We need the front end of a servo motor. It bolts the motor to a gearbox and carries the fixed shaft bearing. Take the mounting face as z = 0, rearward positive.

Gearbox side: 130 mm square, spigot 110 h7 × 4, four 9 mm holes on 145 mm at 45°. Service must be able to push the motor off.

The frame meets it at z = 12, with a 118 mm bore and M5 threads at (36, 59) and every 90° on; those screw heads, 9 mm across and 6.2 high with washer, must lie below the mounting face. Outside, the frame is a cross with arms 85 mm wide round a 131 mm waist, which leaves the flange's corners open from behind.

The bearing is 62 × 16, z = 6 to 22: 904 N radial, 640 N forward, 490 N rearward. A flat plate behind it, on four M4 screws on 76 mm at 45°, takes the rearward load. A 47 × 7 shaft seal sits at z = -3 to 4. A shaft ring, 40.5 mm when spread, must pass in from the front.

Winding heads start at z = 23.5. IP65, 90 °C, 10,000 a year.

Hub, rim and ribs in one piece at this volume call for die-cast A380, turned on both sides where things fit. A 4 mm web joins the hub to the rim, with eight ribs behind it to carry the bearing load outward. Pockets in the mounting face core out the thick rim and leave about 4 mm behind them.

The bearing's shoulder touches only from 56 to 62 mm diameter, so it bears on the outer ring. The hub ends at z = 21.85, 0.15 short of the bearing, so the plate clamps the ring and not the hub. The opening between seal and bearing is 42 mm, which lets the 40.5 mm ring through.

The rear spigot is 117.94 mm across and 6 long, with an O-ring groove for IP65. Counterbores 6.5 mm deep sink the 6.2 mm heads. Two M6 holes in opposite corners take jacking screws.

The model, in CadQuery:

```python
"""Front flange."""

import math
import cadquery as cq

PILOT_PLAY = 0.06
H7 = 0.015  # seats of the main bearings
LEAD_IN = 0.5
STOCK = 0.5  # left on cast faces that are machined
DRAFT = 1.5
CORE_DRAFT = 2.5
PIN_DRAFT = 4
STEEP_DRAFT = 6
CAST_R = 1
GROOVE_W = 2
GROOVE_DEPTH = 1.2
CLEARANCE = {2.5: 2.9, 3: 3.4, 4: 4.5, 5: 5.5}
FRONT_BEARING = (30, 62, 16)
FRONT_BEARING_AT = 6
FRONT_SEAT_R = (FRONT_BEARING[1] + H7) / 2
NIP = 0.15  # the outer ring stands proud of the hub, so that the retainer clamps it
RETAINER_AT = FRONT_BEARING_AT + FRONT_BEARING[2]
HUB_FACE = RETAINER_AT - NIP
SQUARE, OVER_CORNERS, FLANGE_T = 130, 165, 12
FLANGE_CORNER_R, FLANGE_EDGE_R = 6, 1.2
MOUNT_CIRCLE, MOUNT_HOLE = 145, 9
JACK_HOLES = [(48.5, 60), (-48.5, -60)]  # M6; a hexagon head passes the frame
SPIGOT_D, SPIGOT_H, SPIGOT_BORE = 109.98, 4, 102
WEB_AT, WEB_T = 0.5, 4
FACE_RIBS, FACE_RIB_H, FACE_RIB_TO = 4, 2, 46  # in the spigot's recess
SEAL = (30, 47, 7)  # DIN 3760 AS, its sprung lip toward the gearbox, grease between the lips
SEAL_AT, SEAL_BOSS_R, SEAL_STOP_R = -3, 27.5, 21  # the circlip, 40.5 when spread, passes the stop
SHOULDER_R, SHOULDER_RELIEF = 28, 1  # bears on the outer ring only
HUB_WALL, FLANGE_ROOM_R, PILOT_H = 4, 55, 6
RIB_T, FLANGE_RIB_TOP = 3, 13
RETAINER_CIRCLE = 76
BOSS_D = 8
RETAINER_THREAD = 9
RETAINER_DRILL = 10.5
COUNTERBORE_D, COUNTERBORE_DEPTH = 9.5, 6.5
POCKET_CIRCLE, POCKET_W, POCKET_FROM, POCKET_DEPTH, FINGER_L, BOSS_POCKET = 121, 5, 4.5, 8.5, 10, (4, 7)  # they core out rim and bosses
TIE_X, TIE_Y = 36, 59  # four M5 in a pinwheel, into the frame
FRONT_BORE_D = 118


def polar(radius, angle):
    return radius * math.cos(math.radians(angle)), radius * math.sin(math.radians(angle))


def lean(depth, angle):
    """How far a wall with that draft moves over a depth."""
    return depth * math.tan(math.radians(angle))


def both_sides(angle):
    """Four angles, mirrored about X and Y."""
    return angle, 180 - angle, 180 + angle, 360 - angle


TIE_HOLES = [(TIE_X, TIE_Y), (-TIE_Y, TIE_X), (-TIE_X, -TIE_Y), (TIE_Y, -TIE_X)]
MOUNT_HOLES = [polar(MOUNT_CIRCLE / 2, a) for a in both_sides(45)]
RETAINER_HOLES = [polar(RETAINER_CIRCLE / 2, a) for a in both_sides(45)]


def level(z):
    return cq.Workplane("XY", origin=(0, 0, z))


def section(corners):
    """Half of a round piece, to be revolved about Z; a third number rounds a corner."""
    half = cq.Workplane("XZ").moveTo(*corners[0])
    for before, (x, y, *r), after in zip(corners, corners[1:], corners[2:] + corners[:1]):
        if r:
            corner = cq.Vector(x, y)
            back = (cq.Vector(*before[:2]) - corner).normalized()
            on = (cq.Vector(*after[:2]) - corner).normalized()
            reach = r[0] / math.tan(back.getAngle(on) / 2)
            start = corner + back * reach
            half = half.lineTo(start.x, start.y).tangentArcPoint(corner + on * reach, relative=False)
        else:
            half = half.lineTo(x, y)
    return half.close()


def revolved(corners, angle=360):
    return section(corners).revolve(angle, (0, 0, 0), (0, 1, 0))


def turned(piece, angle):
    return piece.rotate((0, 0, 0), (0, 0, 1), angle)


def core_pins(sketch, depth):
    """What a die's pins and blades keep free in a casting, going up from the sketch."""
    return sketch.extrude(depth, taper=PIN_DRAFT).faces(">Z").edges().fillet(0.8)


def at_ribs(count, along, across, up):
    """Picks edges by the place of their centres, seen from the nearest of so many ribs."""
    def found(edge):
        x, y, z = edge.Center().toTuple()
        radius, angle = math.hypot(x, y), math.remainder(math.atan2(y, x), 2 * math.pi / count)
        place = radius * math.cos(angle), abs(radius * math.sin(angle)), z
        return all(low < value < high for value, (low, high) in zip(place, (along, across, up)))
    return found


def tap_drill(thread):
    return {2.5: 2.05, 3: 2.5, 4: 3.3, 5: 4.2, 6: 5, 8: 6.8}[thread]


def tapped_hole(thread, depth, drill_depth):
    """A drilled hole that goes down from z = 0, tapped to a depth."""
    r = tap_drill(thread) / 2
    return revolved([(0, 1), (thread / 2, 1), (thread / 2, -depth), (r, -depth), (r, -drill_depth), (0, -drill_depth - lean(r, 20))])


def pilot_contour(bore, face):
    """A spigot that enters the frame's bore, from its root to its tip, with the groove of its O-ring."""
    r, groove, side = (bore - PILOT_PLAY) / 2, bore / 2 - GROOVE_DEPTH, (PILOT_H - GROOVE_W) / 2
    steps = [(r, 0), (r, side), (groove, side), (groove, side + GROOVE_W), (r, side + GROOVE_W), (r, PILOT_H - LEAD_IN), (r - LEAD_IN, PILOT_H)]
    return [(radius, face + z) for radius, z in steps]


FLANGE_REAR_BORE = [(FRONT_SEAT_R + LEAD_IN, HUB_FACE), (FRONT_SEAT_R, HUB_FACE - LEAD_IN), (FRONT_SEAT_R, FRONT_BEARING_AT), (SEAL_STOP_R, FRONT_BEARING_AT)]
FLANGE_SEAL_BORE = [(SEAL[1] / 2 + LEAD_IN, SEAL_AT), (SEAL[1] / 2, SEAL_AT + 2 * LEAD_IN), (SEAL[1] / 2, SEAL_AT + SEAL[2]), (SEAL_STOP_R, SEAL_AT + SEAL[2])]
FLANGE_SPIGOT = [(SPIGOT_D / 2 - LEAD_IN, -SPIGOT_H), (SPIGOT_D / 2, LEAD_IN - SPIGOT_H), (SPIGOT_D / 2, 0)]
FLANGE_PILOT = pilot_contour(FRONT_BORE_D, FLANGE_T)


def flange_casting():
    front, rear, web = -STOCK, FLANGE_T + STOCK, WEB_AT + WEB_T
    nose, hub_top, pilot_top = -SPIGOT_H - STOCK, HUB_FACE + STOCK, FLANGE_T + PILOT_H + STOCK
    short, hub_r, pilot_r = lean(SPIGOT_H + 1, STEEP_DRAFT), FRONT_SEAT_R + HUB_WALL, FRONT_BORE_D / 2 + STOCK
    seal_r, seal_floor, shoulder = SEAL[1] / 2 - STOCK / 2, SEAL_AT + SEAL[2] - STOCK, FRONT_BEARING_AT + STOCK

    plate = cq.Sketch().rect(SQUARE, SQUARE).circle(OVER_CORNERS / 2, mode="i").vertices().fillet(FLANGE_CORNER_R)
    casting = (
        level(front).placeSketch(plate).extrude(rear - front, taper=DRAFT)
        .faces(">Z").edges().fillet(FLANGE_EDGE_R)
        .faces(">Z").workplane(origin=(0, 0, 0)).hole(2 * (FLANGE_ROOM_R + 2))
    )
    casting = casting.union(revolved([
        (SEAL_STOP_R - STOCK - 0.3, seal_floor), (seal_r - lean(SEAL[2], 4), seal_floor, 0.8), (seal_r, SEAL_AT - STOCK),
        (SEAL_BOSS_R, SEAL_AT - STOCK, 0.8), (SEAL_BOSS_R + short, WEB_AT, CAST_R), (SPIGOT_BORE / 2 - short, WEB_AT, CAST_R), (SPIGOT_BORE / 2, nose, 0.8),
        (SPIGOT_D / 2 + STOCK, nose), (SPIGOT_D / 2 + STOCK + 0.3, front, 0.8), (pilot_r + 2, front), (pilot_r + 2, rear),
        (pilot_r + 0.3, rear, 0.8), (pilot_r, pilot_top), (FLANGE_ROOM_R + lean(pilot_top - web, 3), pilot_top), (FLANGE_ROOM_R, web, 2 * CAST_R),
        (hub_r + lean(hub_top - web, CORE_DRAFT), web, 2 * CAST_R), (hub_r, hub_top), (FRONT_SEAT_R - STOCK / 2, hub_top),
        (FRONT_SEAT_R - STOCK / 2 - lean(FRONT_BEARING[2], CORE_DRAFT), shoulder, 0.8), (SHOULDER_R + 0.2, shoulder),
        (SHOULDER_R, FRONT_BEARING_AT - SHOULDER_RELIEF, 0.8), (SEAL_STOP_R - STOCK, FRONT_BEARING_AT - SHOULDER_RELIEF)]))

    # bosses for the retainer's screws
    casting = casting.union(
        level(web - 1).pushPoints(RETAINER_HOLES)
        .circle(BOSS_D / 2 + lean(hub_top - web + 1, CORE_DRAFT))
        .extrude(hub_top - web + 1, taper=CORE_DRAFT)
    )

    # ribs from hub to rim
    ribs = (
        level(web - 1).polarArray((hub_r + FLANGE_ROOM_R) / 2, 0, 360, 8)
        .rect(FLANGE_ROOM_R - hub_r + 4, RIB_T + 1)
        .extrude(FLANGE_RIB_TOP - web + 1, taper=3)
    )
    rib_roots = at_ribs(8, (hub_r - 1, FLANGE_ROOM_R + 1), (RIB_T / 2, RIB_T / 2 + 0.5), (web - 0.01, FLANGE_RIB_TOP - 0.01))
    casting = casting.union(ribs).edges().filter(rib_roots).fillet(0.8)

    # ribs in the spigot's recess
    face_rib = (
        cq.Workplane("XY", origin=((SEAL_BOSS_R - 1 + FACE_RIB_TO) / 2, 0, WEB_AT))
        .placeSketch(cq.Sketch().rect(FACE_RIB_TO - SEAL_BOSS_R + 1, RIB_T).vertices().fillet(CAST_R))
        .extrude(-FACE_RIB_H, taper=STEEP_DRAFT)
    )
    for i in range(FACE_RIBS):
        casting = casting.union(turned(face_rib, i * 360 / FACE_RIBS))
    # where they meet the seal's boss; the fillet runs on round each rib
    rib_roots = at_ribs(FACE_RIBS, (SEAL_BOSS_R - 1, SEAL_BOSS_R + 2), (1, RIB_T / 2 + 0.01), (WEB_AT - FACE_RIB_H + 0.01, WEB_AT + 0.01))
    casting = casting.edges().filter(rib_roots).fillet(0.6)

    # cored mounting holes
    casting = casting.cut(level(front).pushPoints(MOUNT_HOLES).circle(MOUNT_HOLE / 2 - STOCK / 2).extrude(rear - front, taper=3))

    # leads of the counterbores and jacking holes, and their like in every corner
    leads = level(front)
    for diameter, (x, y) in ((COUNTERBORE_D, TIE_HOLES[0]), (tap_drill(6), JACK_HOLES[0])):
        places = [(i * a, j * b) for a, b in ((x, y), (y, x)) for i in (-1, 1) for j in (-1, 1)]
        leads = leads.pushPoints(places).circle((diameter - STOCK) / 2)
    casting = casting.cut(core_pins(leads, COUNTERBORE_DEPTH))

    # pockets round the spigot, each an arc with two round ends
    middle, half, sweep = POCKET_CIRCLE / 2, POCKET_W / 2, 45 - 2 * POCKET_FROM
    top, half_top = front + POCKET_DEPTH, half - lean(POCKET_DEPTH, PIN_DRAFT)
    round_end = revolved([(0, front), (half, front), (half_top, top, 0.8), (0, top)], 180)
    pocket = (
        revolved([(middle - half, front), (middle - half_top, top, 0.8), (middle + half_top, top, 0.8), (middle + half, front)], sweep)
        .union(turned(round_end, 180).translate((middle, 0, 0)))
        .union(turned(round_end.translate((middle, 0, 0)), sweep))
    )
    for i in range(8):
        casting = casting.cut(turned(pocket, 45 * i + POCKET_FROM))

    # fingers from their ends, out toward the mounting holes
    finger = core_pins(level(front).center((POCKET_CIRCLE + FINGER_L) / 2 - 2, 0).slot2D(FINGER_L, POCKET_W - 1.5), POCKET_DEPTH - 1)
    for side in (-1, 1):
        for i in range(4):
            casting = casting.cut(turned(finger, 90 * i + 45 + side * (POCKET_FROM + 2)))

    # pockets under the bosses
    pockets = level(WEB_AT).pushPoints(RETAINER_HOLES).circle(BOSS_POCKET[0] / 2)
    return casting.cut(core_pins(pockets, BOSS_POCKET[1]))


far, over = OVER_CORNERS / 2 + 1, RETAINER_AT + 2
flange = flange_casting().cut(revolved([
    (0, -SPIGOT_H - 2), (far, -SPIGOT_H - 2), (far, 0), *FLANGE_SPIGOT[::-1], (SEAL_BOSS_R + 2, -SPIGOT_H), (SEAL_BOSS_R + 2, SEAL_AT),
    *FLANGE_SEAL_BORE, *FLANGE_REAR_BORE[::-1], (FLANGE_ROOM_R - 5, HUB_FACE), (FLANGE_ROOM_R - 5, FLANGE_T + PILOT_H),
    *FLANGE_PILOT[::-1], (far, FLANGE_T), (far, over), (0, over)]))
flange = (
    flange.copyWorkplane(cq.Workplane(cq.Plane(origin=(0, 0, 0), xDir=(1, 0, 0), normal=(0, 0, -1))))
    .pushPoints([(x, -y) for x, y in TIE_HOLES])
    .cboreHole(CLEARANCE[5], COUNTERBORE_D, COUNTERBORE_DEPTH)
)
flange = (
    flange.copyWorkplane(level(FLANGE_T))
    .pushPoints(MOUNT_HOLES).hole(MOUNT_HOLE)
    .pushPoints(JACK_HOLES).hole(6)
)
retainer_hole = tapped_hole(4, RETAINER_THREAD, RETAINER_DRILL)
for x, y in RETAINER_HOLES:
    flange = flange.cut(retainer_hole.translate((x, y, HUB_FACE)))

result = flange
```
